This is the barrel of a small double-acting air cylinder. The piston runs in it, and it ties the two end covers together for good.

Positions are from the tube's middle.
- Cover shoulders at ±42 mm.
- Each cover enters with a 24.95 mm spigot. Next to the shoulder the spigot has a groove 23.2 mm in diameter and 2.3 mm wide, which slopes back to full size over the next 1.2 mm.
- O-rings of 1.5 mm cord, in grooves of 22.6 mm, centred at ±36.5 mm.
- Piston seal for a bore of 25 H9. In its groove it stands about 26 mm across until it is closed.
- Reed switches, worked by a magnet inside, are strapped outside on bands for 25 to 30 mm.
- Pressure 10 bar, test 15 bar. End blows of up to 3 kN pull on the covers.
- -10 to 60 °C, no oiling. 10,000 a year.

The covers' grooves invite a tube rolled into them, so the wall must be thin and ductile, and it must not screen the magnet. Stainless 304 does both. It comes as cylinder tube drawn to its finished bore, so the shop only saws, faces and chamfers it.

The tube is 84 mm long and 26.9 mm outside, which suits the bands. Its 0.95 mm wall sees 1.5 x 25 / (2 x 0.95) = 20 MPa at the test pressure.

At each end the bore drops to 23.2 mm down a slope 1.2 mm long, with 0.5 mm radii inside. A 3 kN blow puts about 42 MPa on the 72 mm² of rolled wall. How well the roll resists opening has to be tested.

A lead-in 0.4 mm deep and 1.1 mm long at each mouth lets the O-rings enter uncut before rolling. It opens the mouth to 25.8 mm, too little for the piston seal at about 26 mm, so that has to be closed by a tapered sleeve as it enters.

The part in CadQuery (millimetres):

```python
"""Tube. As it is after both ends are rolled into the covers' grooves; z = 0 is its middle."""

import cadquery as cq

BORE, STROKE = 25, 50
ROD_STANDOUT = 28  # ISO 6432 WF: shoulder of the rod to mounting face, retracted
PIVOT_LENGTH = 104 + STROKE  # ISO 6432 XC: shoulder of the rod to pivot, retracted
PIVOT_ROOM = 12  # ISO 6432 L: pivot to rear shoulder, for the cheeks of a clevis
BODY_L = PIVOT_LENGTH - ROD_STANDOUT - PIVOT_ROOM  # between the covers' outer shoulders, each HEAD_L beyond the tube's end
EDGE = 0.3  # the slope's outside lies this much nearer the tube's end, to keep the wall even
HEAD_L = 15
CRIMP_D, CRIMP_L, CRIMP_SLOPE = 23.2, 2.3, 1.2  # the groove that the tube is rolled into
TUBE_D = 26.9  # the nearest stock size, left as drawn
TUBE_L, ROLL_R = BODY_L - 2 * HEAD_L, 0.5
TUBE_WALL = (TUBE_D - BORE) / 2
TUBE_LEAD, TUBE_LEAD_L = 0.4, 1.1  # 20 degree lead-in for the seals

end = TUBE_L / 2
neck = end - CRIMP_L
inside = [(BORE / 2, 0), (BORE / 2, neck - CRIMP_SLOPE), (CRIMP_D / 2, neck),
          (CRIMP_D / 2, end - TUBE_LEAD_L)]
outside = [(TUBE_D / 2, 0), (TUBE_D / 2, neck - CRIMP_SLOPE + EDGE),
           (CRIMP_D / 2 + TUBE_WALL, neck + EDGE), (CRIMP_D / 2 + TUBE_WALL, end)]


def bends(points):
    """Picks the two round edges where the wall bends into the groove."""
    heights = [z for _, z in points[1:3]]
    return lambda e: any(abs(e.Center().z - z) < 0.01 for z in heights)


half = (
    cq.Workplane("XZ")
    .polyline(inside + [(CRIMP_D / 2 + TUBE_LEAD, end)] + outside[::-1])
    .close()
    .revolve(360, (0, 0), (0, 1))
    .edges("%CIRCLE").filter(bends(inside)).fillet(ROLL_R)
    .edges("%CIRCLE").filter(bends(outside)).fillet(2 * ROLL_R)
)

result = half.union(half.mirror("XY"), clean=False)
```
